Please design the chassis behind a rack panel's face plate. Measure from the plate's front face (y 0), bottom edge (z 0) and mid-width (x 0).

The plate's back is at y 1.5. Its lower flange offers a ledge at z 1.5 up to y 12; its upper flange, z 42.1 to 43.6, has end notches from x 219.35 outward and y 6.85 back.

Three boards, 136 wide at x 0 and ±137.5, span y 1.8 to 53, undersides at z 10.4, tops at 12. Each has M3 screws at x -56.9, -24.4, 8.1, 40.6 (y 42) and 56.9 (y 46) from its centre.

Behind them, 24 cables, eight to a board at 16.25 pitch about its centre, are clamped in pairs on bare metal at y 87; the M3 screws reach 5.5 below that surface. Tied at the rear, they hang 50 N.

Cover posts: x ±212.3, y 94.3. Add an M5 earth stud. Yearly: 20,000.

Clamp screws reach 5.5 below the cable surface, so a flat floor near the ledge would let them out underneath. The sheet therefore steps up from a floor at z 2.4 to a shelf at 11.5, which also brings the cables in level with the boards. The front lip stops at 10.4 and carries the boards' front edges.

The cables make 6 N·m at the plate. Cheeks with weld tabs 32 high take it with under 190 N; the lip alone, 8 high, would see 740. Where the cheeks end, the floor carries 21 MPa.

Galvanised steel, 1.5 thick, is blanked in a die and folded. Half-sheared feet set the height, tongues fit the plate's notches, and pips hold a 0.15 gap that lets zinc vapour out of the laser welds. T-shaped fingers, one behind each cable, take the ties. Paint goes on the outside only, so the shelf stays conductive.

CAD program (FreeCAD, mm):

```python
"""Tray."""

import FreeCAD as App
import Part
from FreeCAD import Vector
from math import hypot, radians, tan

PANEL_H = 43.6
PLATE_T = 1.5
FLANGE = 12
BODY_HALF = 221
PORTS, PORT_PITCH, ROW_PITCH = 8, 16.25, 137.5
ROW_X = [-ROW_PITCH, 0, ROW_PITCH]
PORT_X = [(i - (PORTS - 1) / 2) * PORT_PITCH for i in range(PORTS)]
CABLE_X = [row + x for row in ROW_X for x in PORT_X]
TRAY_T, TRAY_R = 1.5, 1.2
FLOOR_Z, SHELF_Z, DEPTH, SHELF_CORNER = 2.4, 11.5, 125.5, 4
STEP_Y, STEP_ANGLE = 53, 60
CHEEK_TOP, CHEEK_FLAT, CHEEK_END, CHEEK_LOW = 41.6, 16, 50, 11
TRAY_HALF = BODY_HALF - TRAY_T - TRAY_R
WELD_GAP, PIP_D, FOOT_D = 0.15, 2, 3  # half-shears: pips let the zinc's vapour out of the weld, feet set the height
TONGUE_L = 5  # the cheeks' tongues set the tray sideways in the plate's upper flange
WELD_Y = PLATE_T + WELD_GAP
FLOOR_Y = WELD_Y + TRAY_T + TRAY_R
INNER_HALF = 205.5  # the front lip ends here
TAB_Z, TAB_END = (7, 39), INNER_HALF + 1  # weld tabs
LIP_PIPS, TAB_PIPS = [(x, 8) for x in range(-200, 201, 50)], [(212, 12), (212, 34)]  # x and z
FEET = [(x, 10) for x in range(-195, 196, 130)]
FINGER_L, FINGER_STEM, FINGER_HEAD, FINGER_R = 9, 8, (13, 4), 1
CLINCH_HOLE = 4.2
STUD_D = 5
STUD_EDGE = 7.2
STUD_AT = (TRAY_HALF - STUD_EDGE, DEPTH - STUD_EDGE)
STANDOFF_H, STANDOFF_Y = 8, (42, 46)
BOARD_Z = FLOOR_Z + STANDOFF_H
BOARD_SCREWS = [(x, STANDOFF_Y[0]) for x in PORT_X[::2]] + [(PORT_X[-1], STANDOFF_Y[1])]
STANDOFFS = [(row + x, y) for row in ROW_X for x, y in BOARD_SCREWS]
CLAMP_Y = 87
CLAMPS = [(x + PORT_PITCH / 2, CLAMP_Y) for x in CABLE_X[::2]]
POST_X, POST_Y = 212.3, 94.3
POSTS = [(-POST_X, POST_Y), (POST_X, POST_Y)]
FLOOR_MID, SHELF_MID, CHEEK_MID = FLOOR_Z + TRAY_T / 2, SHELF_Z - TRAY_T / 2, BODY_HALF - TRAY_T / 2
TRAY_LINE = [(WELD_Y + TRAY_T / 2, BOARD_Z), (WELD_Y + TRAY_T / 2, FLOOR_MID), (STEP_Y, FLOOR_MID),
             (STEP_Y + (SHELF_MID - FLOOR_MID) / tan(radians(STEP_ANGLE)), SHELF_MID), (DEPTH, SHELF_MID)]
CHEEK_LINE = [(INNER_HALF, FLOOR_MID), (CHEEK_MID, FLOOR_MID), (CHEEK_MID, CHEEK_TOP)]
TAB_LINE = [(CHEEK_MID, CHEEK_FLAT), (CHEEK_MID, WELD_Y + TRAY_T / 2), (TAB_END, WELD_Y + TRAY_T / 2)]


def bent(placement, line, t, r):
    """Section of sheet t thick along a mid-line, bent to the inner radius r."""
    points = [Vector(x, y, 0) for x, y in line]
    legs = [(b - a).normalize() for a, b in zip(points, points[1:])]
    sides, starts, ends = [], [], []
    for offset in (t / 2, -t / 2):
        normals = [Vector(-d.y, d.x, 0) * offset for d in legs]
        side = []
        start = points[0] + normals[0]
        starts.append(start)
        for i, p in enumerate(points[1:-1]):
            u, v = legs[i], legs[i + 1]
            setback = (r + t / 2) * tan(u.getAngle(v) / 2)
            inward = (v - u).normalize()
            centre = p + inward * hypot(r + t / 2, setback)
            a = p - u * setback + normals[i]
            b = p + v * setback + normals[i + 1]
            middle = centre - inward * (a - centre).Length
            side += [Part.LineSegment(start, a).toShape(), Part.Arc(a, middle, b).toShape()]
            start = b
        end = points[-1] + normals[-1]
        side.append(Part.LineSegment(start, end).toShape())
        ends.append(end)
        sides.append(side)
    left, right = sides
    edges = left + [Part.LineSegment(*ends).toShape()] + right[::-1] + [Part.LineSegment(*starts).toShape()]
    section = Part.Face(Part.Wire(edges))
    section.Placement = placement
    return section


def emboss(sheet, bumps, back):
    """Pushes the bumps out of a sheet; back leads through its thickness to the dents."""
    return sheet.fuse(bumps).cut([bump.translated(back) for bump in bumps])


def mirrored(half):
    """A whole outline from its right half."""
    return half + [(-x, *rest) for x, *rest in reversed(half) if x]


def finger_edge():
    """The shelf's rear edge from right to left: a T-shaped tie finger under each cable."""
    root, neck = DEPTH - FINGER_L, DEPTH - FINGER_HEAD[1]
    tee = mirrored([(FINGER_STEM / 2, root), (FINGER_STEM / 2, neck), (FINGER_HEAD[0] / 2, neck), (FINGER_HEAD[0] / 2, DEPTH)])
    ear = STUD_AT[0] - STUD_EDGE
    end = [(TRAY_HALF, DEPTH), (ear, DEPTH), (ear, root)]
    return end + [(x + u, v) for x in reversed(CABLE_X) for u, v in tee] + [(-u, v) for u, v in reversed(end)]


def rear_edges(solid):
    """The upright edges behind the step."""
    return [e for e in solid.Edges if e.BoundBox.ZLength > 1 and e.CenterOfMass.y > STEP_Y]


def pips(places):
    """Weld pips on the sheet's front face, at x and z."""
    return [Part.makeCylinder(PIP_D / 2, WELD_GAP, Vector(x, WELD_Y, z), Vector(0, -1, 0)) for x, z in places]


# lip, floor, step and shelf
across = App.Placement(Vector(-TRAY_HALF, 0, 0), App.Rotation(Vector(1, 1, 1), 120))
tray = bent(across, TRAY_LINE, TRAY_T, TRAY_R).extrude(Vector(2 * TRAY_HALF, 0, 0))

front = [(-TRAY_HALF, FLOOR_Y), (-INNER_HALF, FLOOR_Y), (-INNER_HALF, 0)]
outline = [Vector(x, y, 0) for x, y in mirrored(front) + finger_edge()]
plan = Part.Face(Part.makePolygon(outline + outline[:1])).extrude(Vector(0, 0, PANEL_H))
plan = plan.makeFillet(FINGER_R, [e for e in rear_edges(plan) if abs(e.CenterOfMass.x) < INNER_HALF])
plan = plan.makeFillet(SHELF_CORNER, [e for e in rear_edges(plan) if abs(e.CenterOfMass.x) > INNER_HALF])

holes = [Part.makeCylinder(CLINCH_HOLE / 2, PANEL_H, Vector(x, y, 0)) for x, y in STANDOFFS + POSTS + CLAMPS]
holes.append(Part.makeCylinder(STUD_D / 2, PANEL_H, Vector(*STUD_AT, 0)))
tray = tray.common(plan).cut(holes)

upright = App.Placement(Vector(0, FLOOR_Y, 0), App.Rotation(Vector(1, 0, 0), 90))
cheek = bent(upright, CHEEK_LINE, TRAY_T, TRAY_R).extrude(Vector(0, CHEEK_END - FLOOR_Y, 0))
slope = [Vector(0, CHEEK_FLAT, CHEEK_TOP), Vector(0, CHEEK_END, CHEEK_LOW), Vector(0, CHEEK_END, CHEEK_TOP)]
cheek = cheek.cut(Part.Face(Part.makePolygon(slope + slope[:1])).extrude(Vector(BODY_HALF, 0, 0)))
# weld tab: the plate's face has no rivet heads
level = App.Placement(Vector(0, 0, TAB_Z[0]), App.Rotation())
tab = bent(level, TAB_LINE, TRAY_T, TRAY_R).extrude(Vector(0, 0, TAB_Z[1] - TAB_Z[0]))
cheek = emboss(cheek.fuse(tab), pips(TAB_PIPS), Vector(0, TRAY_T, 0))
tongue = Part.makeBox(TRAY_T, TONGUE_L, PANEL_H - CHEEK_TOP,
                      Vector(BODY_HALF - TRAY_T, FLANGE - TONGUE_L, CHEEK_TOP))
cheek = cheek.fuse(tongue)
tray = tray.fuse([cheek, cheek.mirror(Vector(0, 0, 0), Vector(1, 0, 0))]).removeSplitter()

tray = emboss(tray, pips(LIP_PIPS), Vector(0, TRAY_T, 0))
feet = [Part.makeCylinder(FOOT_D / 2, FLOOR_Z - PLATE_T, Vector(x, y, PLATE_T)) for x, y in FEET]
tray = emboss(tray, feet, Vector(0, 0, TRAY_T))

result = tray.removeSplitter()
Part.show(result)
```
